At the mouth of a belt deck, a sprung gate keeps carriers from sliding out. This is the piece they touch; 200 a year. Datum: belt top, centre line.
- It rides on a slider 200 wide, with M4 threads at ±50, 68 below the belts when down. Stroke: 20 up.
- Down, it must lie under the belts; up, it must stop a carrier 376 wide and 22 high.
- It moves in a slot 4.5 wide between a roller, inside, and a fixed bar, outside. The slider's face is 2.7 from the bar. The bar's top is 8 below the belts.
- Side rails stand 388 apart.
- A proximity switch at −125, 64 below the belts, with a 9 mm face, must see metal until the gate is up.
- Carriers push outwards with 280 N.
- The other moving parts weigh 2.4 N; the springs lift with 7 N at the top.

Weight decides the material. In 2 mm aluminium the blade weighs 1.3 N, and the springs keep over 3 N in hand at the top of the stroke. In steel it would weigh 3.7 N and leave about 1 N for friction. So it is 5052 sheet, laser cut flat and powder coated.

It is 340 wide and 71 high. Its top edge lies 5 below the belts when down and 15 above when up. Its lower edge ends 76 below the belts, so it covers the switch when down. Raised, that edge passes the switch's face by 3.5, so the face is fully uncovered only at the end of the stroke, though the signal may change somewhat earlier.

At 2 mm thick it leaves 0.7 to the fixed bar. A push leans it on the bar's top edge. The worst lever above the bar is 23, so 280 N gives 6,440 N mm, or 28 MPa over the full width. The slider, 40 below that edge, then holds the blade's foot with 161 N. Two 4.5 holes hold it, and the corners have a radius of 4.

The model, in build123d:

```python
"""Gate blade."""

from build123d import *

X = Vector(1, 0, 0)
Y = Vector(0, 1, 0)
DOWNWARD = (Align.CENTER, Align.CENTER, Align.MAX)
CLEAR = {3: 3.4, 4: 4.5, 5: 5.5, 6: 6.6, 8: 9.0}


def grid(xs, ys, zs):
    return [(x, y, z) for x in xs for y in ys for z in zs]


RAIL_L = 588
GATE_Z = -76
GATE_TOP = -5
KEEPER_GAP = 0.7
GATE_BAR = (44, 200, 16)
BLADE_W = 340
BLADE_T = 2
BLADE_SCREW_Y = (-50, 50)
GATE_FACE = KEEPER_GAP + BLADE_T - RAIL_L / 2


def facing(point, way):
    """A place at the point whose z axis points along way."""
    return Plane(point, z_dir=way).location


def holes(points, way, d, depth):
    """Holes into the face that looks along way."""
    with Locations(*[facing(p, way) for p in points]):
        Cylinder(d / 2, depth, align=DOWNWARD, mode=Mode.SUBTRACT)


BLADE_SCREWS = grid([GATE_FACE], BLADE_SCREW_Y, [GATE_Z + GATE_BAR[2] / 2])

with BuildPart() as blade:
    with BuildSketch(Plane((GATE_FACE, 0, (GATE_Z + GATE_TOP) / 2), Y, X)):
        RectangleRounded(BLADE_W, GATE_TOP - GATE_Z, 4)
    extrude(amount=-BLADE_T)
    holes(BLADE_SCREWS, X, CLEAR[4], BLADE_T)

result = blade.part
```
